- Holds a 0.46 kg steel chute where a tilting tube docks, and lifts the tube's sprung gate in the last two degrees.
- Datum: x from the tilt axis, z from the base's top; depths forward of the tube's centreline.
- Base: 4 mm dowels, 6 high, at x 61 and 97; M4 screws from below at x 70 and 88; all 15 forward.
- Chute: front face 11 forward. Holes for 4 mm dowels at (60.3, 174.6) and (103.5, 147.0); M4 screws from the front at (74.9, 164.3) and (89.9, 154.6).
- M5 barrel sensor at (56.1, 186.0), facing the chute.
- Gate: its 4 mm pin, 11 to 18 forward, must end at (51.2, 206.9) instead of (49.9, 205.1); up to 10 N.
- Room: the arm's head sweeps a 47.5 radius about (0, 160). A clamp's underside, falling 35°, comes down to (80, 195.6).
- 60 a year.

Chute, sensor and gate all have to meet the docked tube, so one plate places all three. It is 8 mm 6061, milled from both sides. The M4 threads and dowel holes in its foot leave 2 mm of metal on each side.

The chute lies flat against the rear face on two dowels 51 mm apart, which fix its slope; two counterbored screws only clamp it. The sensor screws straight through the plate.

The leg is 54 mm wide and starts at x 55, 7.5 mm clear of the sweeping head. Above that sweep a horn reaches back toward the axis, to x 45. Its top is a 10 mm ramp, set at 30° to the docked arm, so the arriving pin rides up it and opens the gate. The ramp starts 6 mm before the pin's last point of contact and runs 4 mm past it.

Behind the ramp the top edge slopes away, and the clamp stays about 7 mm above it.

The model, in OpenSCAD:

```openscad
// Chute leg. The top of its horn is the ramp that opens the gate.
// The origin is the loader table's top under the level tube's outlet, not the brief's datum:
// here the tilt axis lies at x = -25 and the base's top at z = -190; forward is -y.

$fn = 96;
eps = 0.01;

PITCH = 0.7;  // M4, ISO 261 coarse
CLEARANCE = 4.5;  // M4, ISO 273 medium
COUNTERBORE = 8;
BARREL_D = 5;
DOWEL_GRIP = 0.02;
PART_T = 2.5;
DECK_Z = 900;
TAPE_Z = 1040;
LOADER_Z = 1105;  // the table's top under the tube's outlet

LOADER_BASE_Z = [DECK_Z - LOADER_Z, DECK_Z - LOADER_Z + 15];
TUBE_Z = 22;
TILT = 35;
TILT_PIVOT = [-25, -30];  // x, z
PICK_FLOOR = TAPE_Z + 0.5 - PART_T;
STEP_DOWN = 0.3;  // from the chute to the track, and again to the nest
CHUTE_R = 250;
CHUTE_Y = 11;
CHUTE_LEG_X = [30, 84];
CHUTE_LEG_T = 8;
CHUTE_FOOT_X = 54;
CHUTE_WAY = [cos(TILT), -sin(TILT)];
CHUTE_UP = [sin(TILT), cos(TILT)];

function span(width, middle = 0) = [middle - width / 2, middle + width / 2];
function polar(r, angle, about = [0, 0]) = about + r * [cos(angle), sin(angle)];
function unit(v) = v / norm(v);

// Where a point of the tilt arm lies when the tube meets the chute, in x and z.
function docked(p) =
    TILT_PIVOT + CHUTE_WAY * (p[0] - TILT_PIVOT[0]) + CHUTE_UP * (p[1] - TILT_PIVOT[1]);

CHUTE_MOUTH = docked([0.5, TUBE_Z]);
CHUTE_FLOOR = PICK_FLOOR + 2 * STEP_DOWN - LOADER_Z;
CHUTE_KNEE = CHUTE_MOUTH[0] + (CHUTE_MOUTH[1] - CHUTE_FLOOR) / tan(TILT);

// The point at a height over the chute's floor where this falls by slope degrees.
function on_bend(slope, h) =
    polar(CHUTE_R - h, 270 - slope, [CHUTE_KNEE + CHUTE_R * tan(TILT / 2), CHUTE_FLOOR + CHUTE_R]);

CHUTE_RAIL_H = 10;
CHUTE_RELIEF = 1;
CHUTE_HOLES = -(CHUTE_RAIL_H + CHUTE_RELIEF) / 2;  // the line of the screws, the dowels and the air gallery
MOUTH_SENSOR = docked([6, TUBE_Z + 1.5]);
GATE_PIVOT = [-20, 37];  // x, z
GATE_OPEN = 13;
GATE_RAMP = 30;
GATE_PIN = [-10, 35.5];  // x, z
SCREW_D = 4;
FOOT_SCREW_LENGTH = 20;
FOOT_SCREW_Z = LOADER_BASE_Z[0] + 5;  // where the heads bear
LEG_SCREW_SINK = 4;
DOWEL_D = 4;
DOWEL_PROUD = 6;
CHUTE_FOOT_SCREWS = span(18, CHUTE_FOOT_X);
CHUTE_LEG_SCREWS = [for (slope = [TILT, 31]) on_bend(slope, CHUTE_HOLES)];
CHUTE_FOOT_DOWELS = span(36, CHUTE_FOOT_X);
CHUTE_DOWELS = [docked([16, TUBE_Z + CHUTE_HOLES]), on_bend(27.5, CHUTE_HOLES)];
FOLLOWER_PIN = 4;

// The arc that rounds corner b between its neighbours a and c.
function rounded(a, b, c, r, steps = 16) =
    let (
        u = unit(a - b),
        v = unit(c - b),
        half = acos(u * v) / 2,
        middle = b + unit(u + v) * r / sin(half),
        start = b + u * r / tan(half) - middle,
        first = atan2(start[1], start[0]),
        sweep = sign(cross(b - a, c - b)) * (180 - 2 * half)
    )
    [for (k = [0 : steps]) polar(r, first + sweep * k / steps, middle)];

// A hole along y through the leg, at a point in x and z.
module bore(d, p, ends = [-CHUTE_Y - CHUTE_LEG_T - eps, -CHUTE_Y + eps])
    translate([p[0], ends[0], p[1]])
        rotate([-90, 0, 0])
            cylinder(d = d, h = ends[1] - ends[0]);

// Tapped hole, with the core drilled deeper.
module tap(length) {
    depth = length + ceil(3 * PITCH) / 2;
    cylinder(d = SCREW_D, h = depth);
    cylinder(d = SCREW_D - PITCH, h = depth + ceil(3 * PITCH));
}

x0 = CHUTE_LEG_X[0];
x1 = CHUTE_LEG_X[1];
arm = GATE_PIN - GATE_PIVOT;
pin = GATE_PIVOT + polar(norm(arm), atan2(arm[1], arm[0]) + GATE_OPEN);
touch = polar(FOLLOWER_PIN / 2, GATE_RAMP - 90, pin);
crest = docked(polar(4, GATE_RAMP, touch));
toe = docked(polar(-6, GATE_RAMP, touch));
chin = toe - [0, 6];
foot = [x0, LOADER_BASE_Z[1]];

module outline()
    polygon(concat(
        [foot, [x1, LOADER_BASE_Z[1]], [x1, -36], crest],
        rounded(crest, toe, chin, 1),
        [chin],
        rounded(chin, [x0, -24], foot, 8)
    ));

difference() {
    translate([0, -CHUTE_Y, 0])
        rotate([90, 0, 0])
            linear_extrude(CHUTE_LEG_T)
                outline();

    bore(BARREL_D, MOUTH_SENSOR);

    // Clearance holes for screws, with their counterbores
    for (p = CHUTE_LEG_SCREWS) {
        bore(CLEARANCE, p);
        bore(COUNTERBORE, p, [-CHUTE_Y - CHUTE_LEG_T - eps, -CHUTE_Y - CHUTE_LEG_T + LEG_SCREW_SINK]);
    }

    for (x = CHUTE_FOOT_SCREWS)
        translate([x, -CHUTE_Y - 4, FOOT_SCREW_Z])
            tap(FOOT_SCREW_LENGTH);

    for (p = CHUTE_DOWELS)
        bore(DOWEL_D - DOWEL_GRIP, p);

    for (x = CHUTE_FOOT_DOWELS)
        translate([x, -CHUTE_Y - 4, LOADER_BASE_Z[1] - eps])
            cylinder(d = DOWEL_D + DOWEL_GRIP, h = DOWEL_PROUD + 2 + eps);
}
```
